Needed: 120 a year of a stop that limits how far a gripper's jaw can turn. It stands on the outer face of the 6 mm jaw plate, at an 8 mm hole 43 mm from the turning axis. Two fixed horns lie between 10 and 20 mm from that face, and at either end of travel a horn's flank is 8 mm from the hole's centre. The horns' carrier is round, with a radius of 33 mm about the same axis, and must be cleared. At worst the full tipping torque of 44 N m comes onto the stop.

The horns' flanks lie 8 mm from the hole's centre, so a round pin of 16 mm meets both at the right angle, whichever way it is turned. It also passes the carrier with 2 mm to spare. At 19 mm long it covers 9 of the horns' 10 mm.

A torque of 44 N m at 43 mm is 1.02 kN. Acting about 14.5 mm from the jaw it bends the pin with 15 N m: 37 MPa on the 16 mm section. In the 7.8 mm spigot the same moment would make about 320 MPa, too near the yield of 355. So the spigot only locates the pin in the hole, and a weld round the 16 mm shoulder takes the load. The spigot is 5 mm long, so it stays below the far face of the 6 mm plate.

Everything is round, so it is turned from bar. S355 welds well to the jaw, which free-cutting steel would not.

CAD program (FreeCAD, mm):

```python
"""Stop pin."""

import FreeCAD as App
import Part
from FreeCAD import Vector

PILOT_L = 5
EDGE = 0.5
WELD_PLAY = 0.2  # round a spigot, tab or bar in the hole or seat that locates it for welding
STOP_PIN_D = 16
STOP_PIN_L = 19
STOP_PIN_HOLE = 8

pilot_r = (STOP_PIN_HOLE - WELD_PLAY) / 2
pin_r = STOP_PIN_D / 2

# Half section as (radius, z), with the chamfers drawn in
STOP_PIN_PROFILE = [
    (0, -PILOT_L),
    (pilot_r - EDGE, -PILOT_L),
    (pilot_r, -PILOT_L + EDGE),
    (pilot_r, 0),
    (pin_r - EDGE, 0),
    (pin_r, EDGE),
    (pin_r, STOP_PIN_L - EDGE),
    (pin_r - EDGE, STOP_PIN_L),
    (0, STOP_PIN_L),
    (0, -PILOT_L),
]

section = Part.Face(Part.makePolygon([Vector(r, 0, z) for r, z in STOP_PIN_PROFILE]))
pin = section.revolve(Vector(0, 0, 0), Vector(0, 0, 1), 360)

result = pin
Part.show(result)
```
